Four battery packs, each 72 × 92 × 190 mm and 2.6 kg, stand upright in a small boat that pitches and rolls. They need a crate that keeps them in place and still lets each be lifted straight out by hand. It rests on two supports and is screwed to them from inside with 3.5 mm screws, 55 mm fore and aft of its middle and 84 mm to each side. Two 25 mm straps, 22 mm to each side of the middle, pass under the crate and over the packs, and a 5 mm rubber mat lies on the floor. The crate goes in through a deck opening 236 mm wide. The air is damp and salty; 100 crates a year.

Since straps hold the packs down, the crate only has to stop them sliding and tipping. Aluminium 5052 sheet of 1.9 mm, laser-cut and bent, does that with no tool of its own.

Inside it measures 148 × 188 mm, which gives each pack 2 mm of room both ways. The walls are 110 mm high. Above floor and mat they hold the lower 103 mm of a 190 mm pack, more than half, and leave the top free for a hand. Outside it is 152 × 192 mm and passes the opening.

All four walls bend up from the floor at an inner radius of 2 mm. They stop 4 mm short of the corners, so the bends don't run into each other and nothing needs welding. Fore and aft walls have windows of 138 × 60 mm; the side walls are plain. The floor has an opening of 40 × 50 mm under each pack and four 3.9 mm screw holes. The crate stays bare, as 5052 resists salty air.

The part in build123d (millimetres):

```python
"""Battery tray. A crate for four upright packs, under the main hatch"""

import math
from build123d import *

TRAY_T = 1.9
TRAY_R = 2
PACK = (72, 92, 190)
PACK_GAP = 2
BATTERY_WALL = 110
BEARER_Y = 84
BEARER_SCREW_X = 55
FOUR = [(-1, -1), (-1, 1), (1, -1), (1, 1)]


def offset_points(points, by):
    """The corners of an open polyline, moved to its right."""
    path = [Vector(p) for p in points]
    out = [(q - p).normalized().cross(Vector(0, 0, 1)) for p, q in zip(path, path[1:])]
    return [p + (m + n) * (by / (1 + m.dot(n))) for p, m, n in zip(path, out[:1] + out, out + out[-1:])]


def strip(points, thick, radius):
    """The section of a bent sheet whose inner face runs through the points, turning left at each."""
    path, outer = offset_points(points, 0), offset_points(points, thick)
    with BuildSketch() as section:
        with BuildLine():
            for line, r in ((path, radius), (outer, radius + thick)):
                at = line[0]
                for before, corner, after in zip(line, line[1:], line[2:]):
                    a, b = (corner - before).normalized(), (after - corner).normalized()
                    back = r * math.tan(math.radians(a.get_angle(b)) / 2)
                    Line(at, corner - a * back)
                    at = corner + b * back
                    TangentArc(corner - a * back, at, tangent=a)
                Line(at, line[-1])
            Line(path[0], outer[0])
            Line(path[-1], outer[-1])
        make_face()
    return section.face()


BATTERY_HOLES = [(a * BEARER_SCREW_X, b * BEARER_Y) for a, b in FOUR]
BATTERY_ROOM = (2 * (PACK[0] + PACK_GAP), 2 * (PACK[1] + PACK_GAP))
PACK_PLACES = [(a * (PACK[0] + PACK_GAP) / 2, b * (PACK[1] + PACK_GAP) / 2) for a, b in ((-1, -1), (-1, 1), (1, 1), (1, -1))]
PACK_WINDOW = (40, 50, 10)

x, y = BATTERY_ROOM[0] / 2, BATTERY_ROOM[1] / 2
with BuildPart() as crate:
    for plane, half, reach in ((Plane.XZ, x, y), (Plane.YZ, y, x)):
        extrude(plane * strip([(-half, BATTERY_WALL), (-half, TRAY_T), (half, TRAY_T), (half, BATTERY_WALL)], TRAY_T, TRAY_R), reach - TRAY_R - 2, both=True)
        with BuildSketch(plane), Locations((0, BATTERY_WALL / 2)):
            RectangleRounded(2 * half - 50, BATTERY_WALL - 50, 12)
        extrude(amount=BATTERY_ROOM[1], both=True, mode=Mode.SUBTRACT)
    with BuildSketch():
        with Locations(BATTERY_HOLES):
            Circle(1.95)
        with Locations(PACK_PLACES):
            RectangleRounded(*PACK_WINDOW)
    extrude(amount=TRAY_T, mode=Mode.SUBTRACT)

result = crate.part
```
